Three infrared reflective sensors sit inside a telescoping strut and must see a bright surface over most of its travel, with black beyond either end. We need that bright surface as a piece of its own inside the moving sleeve.

From the top of the black ring below, z = 0: the sleeve's bore is 40 mm there and opens to 41 mm at z = 2. The black collar above starts at z = 53. Your piece is dropped in from the top before the collar goes on. The sensors' faces lie 16 mm from the axis, 4.6 mm off the middle, and work from 1 to 5 mm, strongest near 1 mm. Their corners reach radius 17.2, and a 34.92 mm tube also passes through. There is no load but its own weight. Dry and clean inside; 720 a year.

The bore does the work here. At 35.6 mm the surface lies √(17.8² - 4.6²) - 16 = 1.2 mm from the sensors, close to their strongest distance. It still clears their corners by 0.6 mm and the tube by 0.34 mm.

Bare aluminium reflects infrared well, so I turn the liner from 6061 tube and leave it uncoated. It carries nothing, so it needs no press and no screws: at 52.9 mm long it is held between the black ring and the collar with 0.1 mm of end play.

The outside is 40.8 mm, 0.2 mm under the sleeve's bore. Over the lowest 2.5 mm it tapers to 39.8 mm, because the sleeve narrows to 40 mm there. Without the taper the liner would stop short of the black ring and hold the collar off its seat.

CAD program (build123d, mm):

```python
"""Liner. Bright: the strut runs on toward an end only while that end's sensor sees it."""

from build123d import *

SEAM = 0.3  # chamfer at the lower end of the bore
SLEEVE_L = 82
SLEEVE_BORE = 41
SLEEVE_LIP = 4
BUSH_SEAT_D = 40
BUSH_L = 9
FLAG_L = 6
LINER_BORE, LINER_PLAY, LINER_END_PLAY, LINER_LEAD_L = 35.6, 0.2, 0.1, 2.5
COLLAR_SPIGOT_L = 10


def round_part(d, z0, z1, low=0.0, high=0.0):
    """A length of shaft with a chamfer at either end; negative chamfers suit a bore."""
    r = d / 2
    return ([(r - low, z0), (r, z0 + abs(low))] if low else [(r, z0)]) + ([(r, z1 - abs(high)), (r - high, z1)] if high else [(r, z1)])


SEAT_END = SLEEVE_LIP + BUSH_L + FLAG_L
LINER_L = SLEEVE_L - COLLAR_SPIGOT_L - SEAT_END - LINER_END_PLAY
LINER_OUTSIDE = [((BUSH_SEAT_D - LINER_PLAY) / 2, 0)] + round_part(SLEEVE_BORE - LINER_PLAY, LINER_LEAD_L, LINER_L)
LINER_INSIDE = round_part(LINER_BORE, 0, LINER_L, -SEAM)


def section(outside, inside=None):
    """Half the section of a turned piece."""
    inside = inside or [(0, outside[0][1]), (0, outside[-1][1])]
    with BuildSketch(Plane.XZ) as half:
        with BuildLine():
            Polyline(*dict.fromkeys(outside + inside[::-1]), close=True)
        make_face()
    return half.sketch


with BuildPart() as liner:
    revolve(section(LINER_OUTSIDE, LINER_INSIDE), Axis.Z)

result = liner.part
```
